Two of the four guide rollers under a small carriage must be moved sideways at assembly, to take out the play against their rod, and then stay put.
- Each roller hangs on an M5 x 20 screw, put in from below. The screw passes an 8 mm roller, a 3.5 mm spacer and the carriage's 3 mm floor, through a 7 mm hole.
- Above that floor the carriage has a bore 16 mm in diameter and 12 mm deep, concentric with the hole and open to the table.
- Adjustment wanted: at least 0.5 mm either way, made from above with a hand tool.
- The table carries a flat tool plate, so nothing may stand above it.
- Side load 125 N a roller.
- Quantity: 1,000 a year.

The screw has to find its thread in something that can turn, so I fill the bore with a round bush and put the M5 thread 0.75 mm off its centre. Turning it shifts the roller up to 0.75 mm either way. The 7 mm hole still leaves the shifted screw 0.25 mm at the nearest point, so it never touches.

The bush is 15.95 mm in diameter and 11.7 mm high, 0.3 mm below the table. The screw reaches 5.5 mm into it. Tightening it pulls the bush onto the floor, and that friction locks the setting without another part.

Two 2.5 mm holes, 11 mm apart and 4 mm deep, take a pin spanner. The nearer one still leaves 1 mm of metal beside the thread.

It is turned from 303 stainless, which holds a short steel-screw thread better than aluminium; thread and spanner holes are drilled in a jig.

The part in CadQuery (millimetres):

```python
"""Eccentric bush. Its top is at z = 0; the thread lies off centre along X, between two holes for a pin spanner."""

import math
import cadquery as cq

DRILL_POINT = 140
LEAD_IN = 0.3
AXLE = 5
BUSH_D = 16
BUSH_PLAY = 0.05
THROW = 0.75
BUSH_H = 11.7
PIN_HOLE_D, PIN_HOLE_X, PIN_HOLE_DEPTH = 2.5, 5.5, 4


def point_length(d):
    return d / 2 / math.tan(math.radians(DRILL_POINT / 2))


def drilled(d, depth):
    """A blind hole down from the origin, with the drill's point."""
    return (
        cq.Workplane("XZ")
        .polyline([(0, 0), (0, -depth - point_length(d)), (d / 2, -depth), (d / 2, 0)])
        .close()
        .revolve(360, (0, 0), (0, 1))
    )


pin_hole = drilled(PIN_HOLE_D, PIN_HOLE_DEPTH)

bush = (
    cq.Workplane("XY")
    .circle((BUSH_D - BUSH_PLAY) / 2)
    .extrude(-BUSH_H)
    .edges("%CIRCLE")
    .chamfer(LEAD_IN)
    .faces(">Z")
    .workplane(origin=(THROW, 0, 0))
    .hole(AXLE)
    .cut(pin_hole.translate((-PIN_HOLE_X, 0, 0)))
    .cut(pin_hole.translate((PIN_HOLE_X, 0, 0)))
)

result = bush
```
